The visible top of a monitor's base has to hide a steel plate and bear things put down on it. From the swivel axis and the desk, with y forward, the plate is 346 x 270 mm and lies from 4.5 to 8.5 mm height. Its raised seat, 96 x 40 mm on top and centred at y -57, reaches 11.5 mm, and a screw end on the axis reaches 11 mm. The column's foot comes up through the cover: 88 mm wide, flat in front at y -42.5, and bowed behind to y -74. Washer-head screws, 2.9 x 7.5 mm, come from under the plate through 6.6 mm holes at x ±155, y -120 and 10. The base turns on the desk, which the cover mustn't touch, and may cover 400 x 310 mm. Offices will use 60,000 a year.

I mould it in ABS and paint it. At 352 x 276 mm the skirt closes round the plate with 2 mm walls and stops 3.5 mm above the desk. A low step at 10 mm rests on the plate's edge; it is only 1.5 mm thick, but the steel is right under it. The upper tier is 14 mm high and 2.3 mm thick, which clears the seat by 0.2 mm, and it falls about 3 mm toward the front. There, 28 shallow grooves at 4 mm pitch leave about 1.6 mm of wall. Four ribs from front to back stand on the plate and carry what is put on the cover. The posts for the screws pass through the plate to its underside, so that a 7.5 mm screw has its full length in plastic. The window follows the foot's bowed back with a narrow gap.

CAD program (CadQuery, mm):

```python
"""Base cover."""

import cadquery as cq

WALL = 2
PILOT = 2.3
BOSS = 6


def pair(x, y):
    return [(-x, y), (x, y)]


PLINTH_W = 88
BASE_W, BASE_D, BASE_R, BASE_Z, TIER_IN, TIER_Y, TIER_FRONT = 352, 276, 6, (3.5, 10, 14), 4, 23.5, 11
GROOVE_PITCH, GROOVES = 4, 28
SOLE_Z = 4.5
SOLE_T = 4
SEAT_Y = -57
BASE_SCREWS = pair(155, -120) + pair(155, 10)


def block(w, h, r, z0, z1, draft=0, at=(0, 0)):
    """A rounded rectangular pad or pocket from z0, narrowing toward z1."""
    outline = cq.Sketch().rect(w, h).vertices().fillet(r)
    return cq.Workplane("XY", origin=(*at, z0)).placeSketch(outline).extrude(z1 - z0, taper=draft)


def post(d, z0, z1, draft=0, at=((0, 0),)):
    """Round bosses or holes from z0, narrowing toward z1."""
    return cq.Workplane("XY", origin=(0, 0, z0)).pushPoints(at).circle(d / 2).extrude(z1 - z0, taper=draft)


(low, step, top), sole = BASE_Z, SOLE_Z + SOLE_T
fall = (top - TIER_FRONT) / (BASE_D / 2 - TIER_IN - TIER_Y)


def tier_form(inset):
    """The base cover's upper tier (inset 0) or its hollow; it falls toward the front."""
    w, d = BASE_W - 2 * TIER_IN, BASE_D - 2 * TIER_IN
    form = block(w + 1 - 2 * inset, d + 1 - 2 * inset, 4.5 - inset / 2, step - 2.5, top - inset, 10)
    if not inset:
        form = form.faces(">Z").edges().chamfer(0.9)
    slope = cq.Plane(origin=(0, TIER_Y, top - inset), xDir=(1, 0, 0), normal=(0, fall, 1))
    return form.cut(cq.Workplane(slope).rect(2 * BASE_W, 2 * BASE_D).extrude(20))


cover = block(BASE_W, BASE_D, BASE_R, low, step, 2).faces(">Z").edges().fillet(1)
cover = cover.union(tier_form(0))
cover = cover.cut(block(BASE_W - 2 * WALL, BASE_D - 2 * WALL, BASE_R - WALL, low, sole, 2))

# the hollow, less ribs that lie on the plate
ribs = (
    cq.Workplane("XY", origin=(0, 0, top - 2.3))
    .pushPoints([(x, 0) for x in (-120, -70, 70, 120)])
    .rect(1.4, BASE_D)
    .extrude(sole - 1 - (top - 2.3), taper=0.5)
)
cover = cover.cut(tier_form(2.3).cut(ribs))

ys = [TIER_Y + 1 + i * GROOVE_PITCH for i in range(GROOVES)]
groove_profiles = (
    cq.Sketch()
    .push([(y, top - (y - TIER_Y) * fall) for y in ys])
    .polygon([(-1.1, 0.2), (-0.7, -0.7), (0.7, -0.7), (1.1, 0.2), (-1.1, 0.2)])
)
cover = cover.cut(cq.Workplane("YZ").placeSketch(groove_profiles).extrude(BASE_W, both=True))

# the foot's window
window = block(PLINTH_W + 0.6, 60, 1, top - 3, top, at=(0, SEAT_Y - 15.2))
window = window.intersect(post(190 * 2, top - 3, top, at=[(0, SEAT_Y + 172.7)]))
cover = cover.cut(window)

cover = cover.union(post(BOSS, top - 2.3, SOLE_Z, 0.5, BASE_SCREWS))  # through the plate
cover = cover.cut(post(PILOT + 0.1, SOLE_Z, top - 1, 0.5, BASE_SCREWS))

result = cover
```
